Job: carry a chain sprocket on a small gear motor. All stations are millimetres from the shaft's tip.

- 0 to 40: sprocket hub, 22 h6, with a 7 x 7 x 35 key that slides in from the tip. The hub needs a stop at 40, and fitters must be able to pull it on without a hammer.
- 43 to 50: lip seal for a 25 mm shaft.
- 52 to 67: ball bearing, bore 25.
- 69 to 85: gear, bore 20 H6, pressed on from the rear, with a 6 x 6 x 14 key centred at 77.
- 87 to 97: ball bearing, bore 12.

The chain pulls with 600 N at 20, in any direction. Torque is 7.7 N m, 17 N m at peak, at 467 rpm both ways. The gear side runs in grease; the tip sees dust and water. We build 6,000 a year.

Every neighbour slides on from one end or the other, so the diameters fall away from a 30 mm collar between 67 and 69. The front bearing stops on one side of it and the gear on the other.

C45 is turned from bar, then the seats are ground between centres. The seal's track is induction-hardened against the lip. That 25 mm diameter starts at station 40, and its end, with only a 0.3 mm edge break, is the hub's stop. That edge and the keyway's would cut the seal's lip, so the seal goes on over a thin tapered sleeve that covers both and comes off at the tip.

The 600 N puts 600 x 39.5 / 32.5 = 729 N on the rear bearing. Bending from it stays below 30 MPa even at the gear's keyway and at the small journal's grinding relief, so the given bores are strong enough. The gear seat is 0.03 mm over its bore, to grip as well as key. To pull the hub on, the tip has a centred M8 thread, 19 mm deep.

The part in CadQuery (millimetres):

```python
"""Output shaft."""

import math
import cadquery as cq

LEAD_IN = 0.5  # chamfer at bores and shaft ends
PRESS = 0.03  # gear seats over their bores
SEAT = 0.006  # bearing seats over their bores, the middle of k5; every outer ring slides in an H7 pocket
RELIEF_W, RELIEF_DEEP = 1.5, 0.25  # run-out for the grinding wheel at a shoulder
CENTRE_D = 4  # 60 degree centre holes
TAP_DRILL = {4: 3.3, 5: 4.2, 6: 5, 8: 6.8, 16: 14.5}


def lean(depth, angle):
    return depth * math.tan(math.radians(angle))


OUTPUT_GEAR = dict(module=1.5, teeth=30, helix=15, shift=0, front=69, width=16)


def back(gear):
    return gear["front"] + gear["width"]


B6205 = (25, 52, 15, 33.6)
B6201 = (12, 32, 10, 18.4)
OUTPUT_FRONT_Z = 52
OUTPUT_REAR_Z = 87
GEAR_KEY = (6, 14, 3.5, 2.8)
GEAR_KEY_Z = 77
SHAFT_D, SHAFT_L = 22, 40
KEYWAY_W, KEYWAY_L, KEYWAY_DEEP = 7, 35, 4  # width and depth
TIP_SCREW, TIP_THREAD, TIP_DRILLED, TIP_CONE_D = 8, 19, 25, 12.2  # centre hole DIN 332 D M8, to draw a hub on and keep it there
TRACK_EDGE, COLLAR_D, GEAR_BORE, SHOULDER_D = 0.3, 30, 20, 16  # the hub seats on the square end of the seal's track


def turned(points):
    """The solid of revolution of (radius, z) points."""
    return cq.Workplane("XZ").polyline(points).close().revolve(360, (0, 0, 0), (0, 1, 0))


def blind(d, mouth, way, deep, drill, drill_deep):
    """A reamed or tapped hole that ends in the point of its 140 degree drill."""
    r, full = drill / 2, drill_deep
    return turned([(0, mouth), (d / 2, mouth), (d / 2, mouth + way * deep), (r, mouth + way * deep), (r, mouth + way * full), (0, mouth + way * (full + lean(r, 20)))])


def centre_hole(z, way, d=CENTRE_D):
    return [(0, z + way * d / 2 / lean(1, 30)), (d / 2, z)][::way]


def relieved(d, shoulder, way):
    """Where a ground seat meets its shoulder; way is +1 if the seat lies in front of it."""
    edge = shoulder - way * RELIEF_W
    return [(d / 2, edge), (d / 2 - RELIEF_DEEP, edge), (d / 2 - RELIEF_DEEP, shoulder)][::way]


def nose(d, z, way, size=LEAD_IN):
    """The chamfered end of a diameter that runs on in the direction of way."""
    return [(d / 2 - size, z), (d / 2, z + way * size)][::way]


def keyway(key, d, z):
    """A closed keyway on +x."""
    return (
        cq.Workplane("YZ")
        .workplane(offset=d / 2 - key[2])
        .center(0, z)
        .slot2D(key[1], key[0], 90)
        .extrude(key[2] + 0.1)
    )


OUTPUT_END = OUTPUT_REAR_Z + B6201[2]

journal, seat, tail, collar = B6205[0] + SEAT, GEAR_BORE + PRESS, B6201[0] + SEAT, OUTPUT_FRONT_Z + B6205[2]
profile = [
    *centre_hole(0, 1, TIP_CONE_D),
    *nose(SHAFT_D, 0, 1),
    *relieved(SHAFT_D, SHAFT_L, 1),
    *nose(journal, SHAFT_L, 1, TRACK_EDGE),
    *relieved(journal, collar, 1),
    (COLLAR_D / 2, collar),
    (COLLAR_D / 2, OUTPUT_GEAR["front"]),
    *relieved(seat, OUTPUT_GEAR["front"], -1),
    *nose(seat, back(OUTPUT_GEAR) + LEAD_IN, -1),
    (SHOULDER_D / 2, back(OUTPUT_GEAR) + LEAD_IN),
    (SHOULDER_D / 2, OUTPUT_REAR_Z),
    *relieved(tail, OUTPUT_REAR_Z, -1),
    *nose(tail, OUTPUT_END, -1),
    *centre_hole(OUTPUT_END, -1),
]

result = (
    turned(profile)
    .cut(blind(TIP_SCREW, 0, 1, TIP_THREAD, TAP_DRILL[TIP_SCREW], TIP_DRILLED))
    .cut(keyway((KEYWAY_W, 2 * KEYWAY_L, KEYWAY_DEEP), SHAFT_D, 0))
    .cut(keyway(GEAR_KEY, GEAR_BORE, GEAR_KEY_Z))
)
```
